- Holds an optical sensor that sees whether a microplate lies in a machine's nest. The line of sight is level, 168 mm above the bench.
- The sensor is bought: 20 mm wide, 22 mm high, 13 mm deep. Two 3.2 mm holes pass through it, 6 mm each side of the lens and 8 mm below it. It sits behind the bracket and looks forward through a lens 7 mm in diameter.
- Support: the rear face of an upright aluminium wall, 3 mm thick, whose top edge is 92.5 mm above the bench. It has two M3 threads straight below the line of sight, 70 and 85 mm above the bench.
- A lifting deck moves 1 mm in front of the plane of that rear face, so nothing may stand forward of it.
- A box that moves with the deck passes 12 mm to one side of the line of sight.
- A cleaning hand may knock the sensor with 10 N. Wiped with 70% ethanol.
- 80 a year.

Everything forward of the wall's rear face belongs to the deck, so a flat strip on that face is the simplest answer; a bent one would gain nothing. It is 3 mm 6061 aluminium, laser-cut and anodised.

The strip is 20 mm wide, which leaves 2 mm to the passing box, and 116 mm tall, from 62 to 178 mm above the bench. Its corners have a 2 mm radius. An 8 mm hole clears the lens. Two M3 threads below it take screws that come through the sensor from behind. Two 3.4 mm holes at 70 and 85 mm hold the strip to the wall, one above the other so that it cannot tilt.

A 10 N knock acts 83 mm above the upper screw: 830 N mm over the section through that hole gives about 33 MPa.

CAD program (FreeCAD, mm):

```python
"""Sensor bracket. The origin lies on the line of sight, 168 mm above the bench, in the plane of the wall's rear face; y points forward, z up."""

import FreeCAD as App
import Part
from FreeCAD import Vector

FRONT = Vector(0, 1, 0)


def grid(us, vs):
    return [(u, v) for u in us for v in vs]


def pair(half, middle=0):
    return middle - half, middle + half


CLEAR = {2.5: 2.9, 3: 3.4, 3.5: 3.9, 4: 4.5, 5: 5.5, 6: 6.6}
WALL_T = 3
EYE_Z = 168
EYE_FEET = (70, 85)
EYE_HOLES = grid(pair(6), [-8])


def on_y(y, points, about=(0, 0)):
    return [Vector(x + about[0], y, z + about[1]) for x, z in points]


def block(xs, ys, zs):
    return Part.makeBox(xs[1] - xs[0], ys[1] - ys[0], zs[1] - zs[0], Vector(xs[0], ys[0], zs[0]))


def drill(shape, points, way, d, depth):
    """Holes into a face that looks along way."""
    return shape.cut([Part.makeCylinder(d / 2, depth, p, way * -1) for p in points])


bracket = block(pair(10), (-WALL_T, 0), (EYE_FEET[0] - 8 - EYE_Z, 10))
corners = [e for e in bracket.Edges if e.BoundBox.YLength > WALL_T / 2]
bracket = bracket.makeFillet(2, corners)
bracket = drill(bracket, [Vector(0, 0, 0)], FRONT, 8, WALL_T)
bracket = drill(bracket, on_y(0, EYE_HOLES), FRONT, 3, WALL_T)
bracket = drill(bracket, on_y(0, grid([0], EYE_FEET), (0, -EYE_Z)), FRONT, CLEAR[3], WALL_T)

result = bracket
Part.show(result)
```
